- Carries R32 twice through a condenser's fins and sheds heat into them.
- Datum: near face of the fin pack (0); the pack runs to 375.
- Fins have collars of 7.3 bore, 21 between centres. A 1 mm steel sheet with the same holes lies on each end of the pack.
- The part is pushed through from the near side, with 24 of room there.
- At the far side both ends stop at 385, where 7.0 mm tube is brazed in, 6 deep, with 0.1 of play on the diameter.
- Design pressure 50 bar; gas at about 50 °C in normal running, hotter at the inlet.
- Condensate is thrown on the coil.
- 3,600 a year.

One tube that goes out and back halves the brazed joints, and leaves none at the near end. I bend 7 x 0.4 mm soft copper over a mandrel, which keeps the tight turn, 10.5 mm to the centre line, from flattening. The straight runs on 4 mm past the fins, and the turn reaches 18 mm out, within the 24 allowed.

The legs are 7.0 mm when laced, so they slide through hundreds of 7.3 mm collars. A bullet then expands them to the collars' 7.3 mm and about 0.1 mm beyond, which the program doesn't draw. That stretches the collars, so they grip the tube and the metal contact carries the heat. The same stroke bells each mouth to a bore of 7.1 mm, 6 mm deep, so the next tube plugs straight in without a separate coupling.

Copper conducts well, brazes easily and stands the wet. The wall is thinnest round the outside of the turn. The program draws it even, but bending thins it there to about 0.4 x 10.5/14 = 0.30 mm. At 50 bar the stress there is about 5 x 6.7/(2 x 0.30) = 56 MPa; in the mouth, with its wall of 0.35 mm, it is 5 x 7.45/(2 x 0.35) = 53 MPa. Both are about a quarter of soft copper's strength.

CAD program (FreeCAD, mm):

```python
"""Condenser hairpin."""

import FreeCAD as App
import Part
from FreeCAD import Vector

THIN = 1.0  # the steel sheet at each end of the fins
TUBE_D, TUBE_WALL = 7, 0.4
COLLAR_BORE, EXPANDED_WALL = 7.3, 0.38  # the tubes are laced loose, and expanded into the collars
MOUTH_D, MOUTH_TAPER = 7.8, 1  # the same stroke bells each mouth to a socket for 7 mm tube
TUBE_PITCH = 21
CONDENSER_LENGTH = 375
TUBE_OUT, SOCKET = 10, 6  # a tube's end beyond the fins; the lap of a brazed joint
HAIRPIN_OUT = 4
LINE_D = TUBE_D
BRAZE_GAP = 0.05


def pair(offset, middle=0):
    return (middle - offset, middle + offset)


def turned(*profile):
    """Revolves a profile of (radius, z) about the z axis."""
    points = [Vector(r, 0, z) for r, z in profile]
    section = Part.Face(Part.makePolygon(points + points[:1]))
    return section.revolve(Vector(0, 0, 0), Vector(0, 0, 1), 360)


def u_turn(span, z, d, wall):
    """A half turn of tube below z, between two legs along z."""
    start = Vector(span / 2, 0, z)
    outer, inner = [Part.Face(Part.Wire(Part.makeCircle(r, start))) for r in (d / 2, d / 2 - wall)]
    section = outer.cut(inner).Faces[0]
    return section.revolve(Vector(0, 0, z), Vector(0, 1, 0), 180)


length = CONDENSER_LENGTH

root, mouth = -2 * THIN - MOUTH_TAPER, length + TUBE_OUT
drawn, expanded = (TUBE_D - 2 * TUBE_WALL, TUBE_D), (COLLAR_BORE - 2 * EXPANDED_WALL, COLLAR_BORE)
belled = (LINE_D + 2 * BRAZE_GAP, MOUTH_D)
stations = {
    -HAIRPIN_OUT: drawn,
    root: drawn,
    root + MOUTH_TAPER: expanded,
    mouth - SOCKET - MOUTH_TAPER: expanded,
    mouth - SOCKET: belled,
    mouth: belled,
}
inside, outside = [[(sizes[k] / 2, z) for z, sizes in stations.items()] for k in (0, 1)]
leg = turned(*outside, *inside[::-1])
legs = [leg.translated(Vector(x, 0, 0)) for x in pair(TUBE_PITCH / 2)]
pin = u_turn(TUBE_PITCH, -HAIRPIN_OUT, TUBE_D, TUBE_WALL).multiFuse(legs).removeSplitter()

result = pin
Part.show(result)
```
